A vacuum reactor is bolted down onto two steel rails of square tube, 40 x 40 mm with 1.5 mm walls. Each of its four M10 screws comes up from below, right through a rail. Its 16 mm head bears at the rail's underside, and a 30 mm aluminium bar lies on the rail's top.

Design the insert that lets the screw pull tight without crushing the tube. With the rail's underside as z = 0, it must carry load from z = 0 to z = 40. The hole in the rail will be bored to suit you; the tube is 37 mm wide inside.

If the pump on the reactor seizes, a screw pulls with 20 kN, and this must reach both walls of the tube. Rails and inserts are coated together afterwards. The yearly need is 120.

Three things have to hold: the face under the screw head, the joint to the rail's walls, and the walls round it. A turned S235 bush, welded into the upper and the lower wall, does the first two. For the third, walls of 1.5 mm are too thin, so the rails' designer is asked to make both rails of 40 x 40 x 4 mm tube. This must change before any rails are made.

It is 40 mm long, so it ends flush with the rail, and its 11 mm bore clears the M10 screw. Under the head, 20 kN on a ring of 16 over 11 mm makes 189 MPa, still below the steel's yield.

The outside is 21.9 mm, for a 22 mm hole. That gives each weld 69 mm of length. Two welds as thick as the 4 mm wall share the pull at 20,000 / (2 x 69 x 4) = 36 MPa. A bush of 16 mm, just as wide as the head, would raise this to 50 MPa, which still holds; it's the walls that ask for a wider one. The 0.1 mm of play lets the bush drop in by hand before welding.

From the welds, each wall has to carry its 10 kN across to the tube's side walls, in bending. At 1.5 mm thick, over a gap of 7.5 mm, it would yield at 4π x (235 x 1.5² / 4) x 18.5 / (18.5 - 10.95) = 4.1 kN at most. Both walls together would thus give way at 8 kN, less than half of the pull. At 4 mm thick, even the strips that run straight across from bush to side wall take 4 x (235 x 4² / 4) x 3.2 = 12 kN in each wall. The 3.2 is their width over their gap, summed along one side of the bush. Beside a 16 mm bush it would be 1.7, and the strips would take only 6.4 kN. The rails' designer is also asked to bevel the holes at 45 degrees, so that the welds are still as thick as the wall once they are ground flush under the bar.

CAD program (FreeCAD, mm):

```python
"""Rail bush."""

import FreeCAD as App
import Part
from FreeCAD import Vector

TUBE = 40
RAIL_BUSH_D = 22  # the turbo's crash torque, 12 kN m, puts 20 kN on each of two reactor bolts
CLEARANCE = {3: 3.4, 4: 4.5, 5: 5.5, 6: 6.6, 8: 9, 10: 11, 12: 13.5}


def disc(d, z0, z1):
    """Cylinder from z0 to z1."""
    return Part.makeCylinder(d / 2, z1 - z0, Vector(0, 0, z0))


def ring(outer, inner, z0, z1):
    return disc(outer, z0, z1).cut(disc(inner, z0, z1))


outer = RAIL_BUSH_D - 0.1
inner = CLEARANCE[10]
length = TUBE

result = ring(outer, inner, 0, length)
Part.show(result)
```
